This end frame holds a shaking carriage's guide rods. From the vessel plane (y, backward) and the base's top (z), it carries 10 mm rods at (44, 18) and (44, 120), and an 8 mm lever axle at (0, 190). M5 screws enter from the base at y 4 and 28. A post is fixed by M4 screws at (22, 163) and (22, 172). A shelf rests at z 36, with M4 screws at y 72 and 80, and a sensor bar lies against y 38, with M3 screws at z 160 and 172. With all clamps open, the rods pull up with 365 N and the post pulls down equally. A tie bar crosses the frame at y 10 to 16, from z 180 up. At the opposite end a motor plate lies against y 54, with M5 screws at z 53 and 144, and a drive link needs y 28 to 54, z 62 to 104 free. One outline should serve both ends. Sixty a year, in solvent vapour.

All these parts must line up, so I put every seat in one plate of 6061-T6, 10 mm thick and milled in two set-ups. The edge holes are then drilled in a jig. Strength does not set the thickness. Even if the lower rod took all 365 N, the 36 mm wide waist would see 365 × 34 ÷ 2,160 mm³ plus 1 MPa, about 7 MPa. The M5 threads in the lower edge do set it, as they leave 2.5 mm of metal on each side.

The lower rod sits in a closed bore and is held by an M4 set screw from below. The upper one lies in half a bore, open to the rear, where a cap with two M3 screws clamps it. A set screw from the front holds the axle.

The rear edge steps to meet the shelf and the sensor bar. The waist is the link's opening, which this end does not use. Inside corners have 3.5 mm radii for the cutter.

CAD program (CadQuery, mm):

```python
"""Left upright."""

import cadquery as cq

PITCH = {3: 0.5, 4: 0.7, 5: 0.8, 6: 1, 8: 1.25}  # ISO coarse threads
BASE_Y = (-8, 58)
UPRIGHT_T = 10
UPRIGHT_BOLTS = (4, 28)
ROD_D, ROD_Y, ROD_ZS = 10, 44, (18, 120)
CAP_SCREW = 9
PIVOT_Z, AXLE_D = 190, 8
POST_SCREWS = [(22, 163), (22, 172)]
SENSOR_Y = 38
SENSOR_Z = (154, 177)
CARD_PLATE_Z = (36, 44)
CARD_PLATE_SCREWS = (72, 80)
MOTOR_PLATE_Y = (54, 62)
SIDES = (-1, 1)
SENSOR_BAR_SCREWS = (SENSOR_Z[0] + 6, SENSOR_Z[1] - 5)


def tap(plane, points, d, depth):
    """A blind thread, with the tap drill three pitches deeper."""
    thread = plane.pushPoints(points).circle(d / 2).extrude(depth)
    core = plane.pushPoints(points).circle((d - PITCH[d]) / 2).extrude(depth + 3 * PITCH[d])
    return thread.union(core)


front, back, foot, r = BASE_Y[0], MOTOR_PLATE_Y[0], CARD_PLATE_Z[0], 3.5
middle = -UPRIGHT_T / 2

# the notch at the back lets the link through
outline = [(front, 0), (86, 0), (86, foot), (back, foot), (back, 62), (28, 62), (28, 104), (ROD_Y, 104), (ROD_Y, 138), (back, 138),
           (back, 150), (SENSOR_Y, 150), (SENSOR_Y, SENSOR_Z[1]), (7, SENSOR_Z[1]), (7, PIVOT_Z + 8), (front, PIVOT_Z + 8)]
rounded = [(back, foot), (28, 62), (28, 104), (ROD_Y, 138), (SENSOR_Y, 150), (7, SENSOR_Z[1])]
post = (
    cq.Workplane("YZ")
    .polyline(outline)
    .close()
    .extrude(-UPRIGHT_T)
    .edges("|X")
    .filter(lambda e: (round(e.Center().y), round(e.Center().z)) in rounded)
    .fillet(r)
)

seats = [(ROD_Y, z) for z in ROD_ZS]
post = post.cut(cq.Workplane("YZ").pushPoints(seats).circle(ROD_D / 2).extrude(-UPRIGHT_T))
post = post.cut(cq.Workplane("YZ").center(0, PIVOT_Z).circle(AXLE_D / 2).extrude(-UPRIGHT_T))
lead_in = cq.Solid.makeCone(ROD_D / 2 + 0.4, ROD_D / 2, 0.4, cq.Vector(0, ROD_Y, ROD_ZS[0]), cq.Vector(-1, 0, 0))
post = post.cut(cq.Workplane(obj=lead_in))
post = post.cut(cq.Workplane("XY", origin=(middle, ROD_Y, 0)).circle(2).extrude(ROD_ZS[0]))  # set screw
post = post.cut(tap(cq.Workplane("XZ", origin=(middle, ROD_Y, ROD_ZS[1])), [(0, side * CAP_SCREW) for side in SIDES], 3, 7))
post = post.cut(cq.Workplane("ZX", origin=(middle, front, PIVOT_Z)).circle(2).extrude(-front))  # set screw
post = post.cut(cq.Workplane("YZ").pushPoints(POST_SCREWS).circle(2).extrude(-UPRIGHT_T))
post = post.cut(tap(cq.Workplane("XY", origin=(middle, 0, 0)), [(0, y) for y in UPRIGHT_BOLTS], 5, 10))
post = post.cut(tap(cq.Workplane("YX", origin=(middle, 0, foot)), [(y, 0) for y in CARD_PLATE_SCREWS], 4, 10))
post = post.cut(tap(cq.Workplane("XZ", origin=(middle, SENSOR_Y, 0)), [(0, z) for z in SENSOR_BAR_SCREWS], 3, 7))

result = post
```
